A cast machine column has a pocket in its outer face that would fill with chips and needs closing. From the column's foot and centreline, the pocket is 44 mm wide and runs from the foot up to 146 mm. The outer face round it is flat and 73 mm wide at its narrowest. It has four M4 threads, 29 mm to either side, at 20 and 110 mm high. A beam lies across the column at 158 mm. Under the beam, 17 mm out from the column's outer face, a screw's head hangs down to 154.1 mm. Nothing loads the piece beyond a hand or a brush, and it comes off for cleaning. One a machine makes 150 a year.

This is a flat lid, so I cut it by laser from 1.5 mm DC01 and leave it unbent.

- It is 68 mm wide. That laps the pocket by 12 mm on each side and stays about 2.5 mm inside the column's narrowest edge, so small casting errors do not show.
- It reaches from 2 to 154 mm above the foot. It covers the pocket's upper end by 8 mm and stops 4 mm under the beam. The screw's head leaves it only 0.1 mm on the way out, so it is lowered a little as it comes off.
- Four 4.5 mm holes match the threads and leave some play for M4 screws.
- Corners have a 3 mm radius. The piece is small enough to be tumbled, which takes the laser's edge off before powder coating.

The part in build123d (millimetres):

```python
"""Right column cover, laid flat: y is the height above the column's foot, and z = 0 is the column's inner face, 30 mm under the cover."""

from build123d import *

Z = Vector(0, 0, 1)


def grid(xs, ys, zs):
    return [Vector(x, y, z) for x in xs for y in ys for z in zs]


def both(size, middle=0):
    return middle - size, middle + size


SHEET = 1.5
PLATE = 2
CLEAR = {3: 3.4, 4: 4.5, 5: 5.5, 6: 6.6, 8: 9, 10: 11, 12: 13.5}
COLUMN_T = 30
COLUMN_H = 158
COLUMN_COVER_W = 68
COLUMN_SCREWS = grid(both(29), (20, 110), [COLUMN_T])


def rods(d, spots, way, length, mode=Mode.ADD):
    with Locations(*[Plane(p, z_dir=way).location for p in spots]):
        Cylinder(d / 2, length, align=(Align.CENTER, Align.CENTER, Align.MIN), mode=mode)


def drill(d, spots, way, depth):
    rods(d, spots, way, depth, Mode.SUBTRACT)


def outline(plane, corners):
    """A sketch through corners (x, y) or (x, y, radius)."""
    with BuildSketch(plane) as sketch:
        Polygon(*[c[:2] for c in corners], align=None)
        for r in {c[2] for c in corners if len(c) > 2}:
            fillet([sketch.vertices().sort_by_distance((*c[:2], 0))[0] for c in corners if c[2:] == (r,)], r)
    return sketch.sketch


def square(xs, ys, r=0):
    return [(x, y, r) if r else (x, y) for x, y in ((xs[0], ys[0]), (xs[1], ys[0]), (xs[1], ys[1]), (xs[0], ys[1]))]


def oblong(plane, xs, ys, r=0):
    return outline(plane, square(xs, ys, r))


PLAN = Plane.XY


def column_cover(height):
    extrude(oblong(PLAN.offset(COLUMN_T), both(COLUMN_COVER_W / 2), (PLATE, height), 3), SHEET, Z)
    drill(CLEAR[4], COLUMN_SCREWS, Z, SHEET)


with BuildPart() as cover:
    column_cover(COLUMN_H - 4)

result = cover.part
```
